One servo closes a whole robot hand by swinging this part through 60°. It pulls five nylon strips.

From the middle of its outer face, X runs right and Z up; the shaft lies along X at Y 25.
- Right: the servo's disc horn, 20 mm across, ends at X 27.75, with four M3 threads on a 14 mm circle and a central screw head.
- Left: a flanged ball bearing, 7 mm outside and 3 wide, its outer end at X -30.05. The fixed bracket begins at X -25.25.
- Strip clamp, on the inside: eight M2 screws at X ±6, Z ±5 and X ±20.5, Z ±6.5.
- Thumb's post, inside on the right: M2 screw at Y 21.9, Z 13.6.

The servo stalls at 1.2 N m, and one strip may take it all, out at X -24.5. The forearm's face is 29 mm from the shaft. 600 a year.

Horn and bearing face each other across the strips, so the part is a U of laser-cut 1.5 mm 5052, with both arms bent towards the shaft. The swing's radius, about 26.6 mm at the bar's corners, clears the forearm.

Only the right arm can carry torque, because the left one turns freely on its bearing. So the right arm is solid, with a 19.5 mm boss for the horn and a lug for the thumb's post. The left arm has a slot and a 12 mm boss. Its bearing seat is reamed to 7.03 mm after bending, for retaining compound.

The bar is 18 mm high, which takes both rows of clamp screws, and its corners are cut where it narrows to the 14 mm arms.

Two short slots cross each bend. With the whole stall torque on one strip I estimate 207 MPa there, against 193 for flat sheet. Bending hardens that spot, but it has to be tested.

The part in FreeCAD (millimetres):

```python
"""Crossbar. The U-bracket that the servo swings. Its origin is the middle of its outer face."""

import math

import FreeCAD as App
import Part
from FreeCAD import Vector

THICK = 1.5
CORNER = 0.8
BEND_SLOT = 1.5  # width of the slots cut across the bends
CLEAR = {2: 2.2, 3: 3.2}
FRONT = -6
BAR_WIDTH, BAR_HEIGHT, BAR_CORNER, ARM_ROOT, ARM_WAIST = 58.5, 18, 3.8, 14, 9
BAR_BEND_SLOTS, HORN_BOSS = (-4.7, 4.7), 19.5
BAR_SCREWS = [(side * x, row * z) for x, z in ((6, 5), (20.5, 6.5)) for side in (-1, 1) for row in (-1, 1)]
ARM_SLOT_AT, ARM_SLOT = 12.5, (13, 5.5)  # in the idler's arm; the driven arm carries the servo's torque and is solid
POST_RADIUS, POST_ANGLE, POST_LUG = 14, 77, 6.5
AXIS_Y = 19
HORN_CIRCLE, HORN_CENTRE = 14, 7.5
HORN_HOLES = [
    (HORN_CIRCLE / 2 * math.cos(math.radians(angle)), HORN_CIRCLE / 2 * math.sin(math.radians(angle)))
    for angle in (45, 135, 225, 315)
]
ARM_IN = BAR_WIDTH / 2 - THICK
BEARING = 7
BEARING_SEAT = BEARING + 0.03  # reamed, for retaining compound
IDLER_BOSS = 12
POST_AT = (
    AXIS_Y - FRONT - POST_RADIUS * math.cos(math.radians(POST_ANGLE)),
    POST_RADIUS * math.sin(math.radians(POST_ANGLE)),
)
X, Y, Z = Vector(1, 0, 0), Vector(0, 1, 0), Vector(0, 0, 1)


def prism(points, direction):
    """A polygon, extruded."""
    return Part.Face(Part.makePolygon(points + points[:1])).extrude(direction)


def disc(side, y, z, diameter):
    """A round piece of an arm, as thick as the sheet."""
    return Part.makeCylinder(diameter / 2, THICK, Vector(side, y, z), X)


def slot(a, b, width):
    """A round-ended piece of an arm, as thick as the sheet. Its ends are centred on a and b."""
    along = (b - a).normalize() * (width / 2)
    across = X.cross(along)
    wire = Part.Wire([
        Part.LineSegment(a + across, b + across).toShape(),
        Part.Arc(b + across, b + along, b - across).toShape(),
        Part.LineSegment(b - across, a - across).toShape(),
        Part.Arc(a - across, a - along, a + across).toShape(),
    ])
    return Part.Face(wire).extrude(X * THICK)


x, z, root, waist = ARM_IN - THICK, BAR_HEIGHT / 2, ARM_ROOT / 2, ARM_WAIST / 2
edge = [(x, root), (x - BAR_CORNER, z), (BAR_CORNER - x, z), (-x, root)]
start, reach = 2 * THICK, AXIS_Y - FRONT

bar = prism([Vector(a, 0, b) for a, b in edge + [(-a, -b) for a, b in edge]], Y * THICK)
corners = [e for e in bar.Edges if abs(abs(e.CenterOfMass.x) - (x - BAR_CORNER)) < 0.01]
bar = bar.makeFillet(CORNER, corners)
bar = bar.cut([Part.makeCylinder(CLEAR[2] / 2, THICK + 2, Vector(a, -1, b), Y) for a, b in BAR_SCREWS])

pieces = []
breaks = [height + side * BEND_SLOT / 2 for height in BAR_BEND_SLOTS for side in (-1, 1)]
ends = [-root, *breaks, root]
for side in (-1, 1):
    for low, high in zip(ends[::2], ends[1::2]):
        points = [Vector(side * x, a, b) for a, b in ((0, low), (0, high), (THICK, high), (THICK, low))]
        section = Part.Face(Part.makePolygon(points + points[:1]))
        pieces.append(section.revolve(Vector(side * x, start, 0), Z * side, 90))

for side, boss, hole, driven in ((ARM_IN, HORN_BOSS, HORN_CENTRE, True), (-BAR_WIDTH / 2, IDLER_BOSS, BEARING_SEAT, False)):
    profile = [(start, -root), (reach - boss / 4, -waist), (reach - boss / 4, waist), (start, root)]
    arm = prism([Vector(side, a, b) for a, b in profile], X * THICK)
    added = [disc(side, reach, 0, boss)]
    holes = [disc(side, reach, 0, hole)]
    if driven:
        added.append(slot(Vector(side, reach, 0), Vector(side, *POST_AT), POST_LUG))
        holes.append(disc(side, *POST_AT, CLEAR[2]))
        holes += [disc(side, reach + a, b, CLEAR[3]) for a, b in HORN_HOLES]  # mates with a standard servo horn
    else:
        length, width = ARM_SLOT
        half = (length - width) / 2
        holes.append(slot(Vector(side, ARM_SLOT_AT - half, 0), Vector(side, ARM_SLOT_AT + half, 0), width))
    pieces.append(arm.multiFuse(added).removeSplitter().cut(holes))

result = bar.multiFuse(pieces).removeSplitter()
Part.show(result)
```
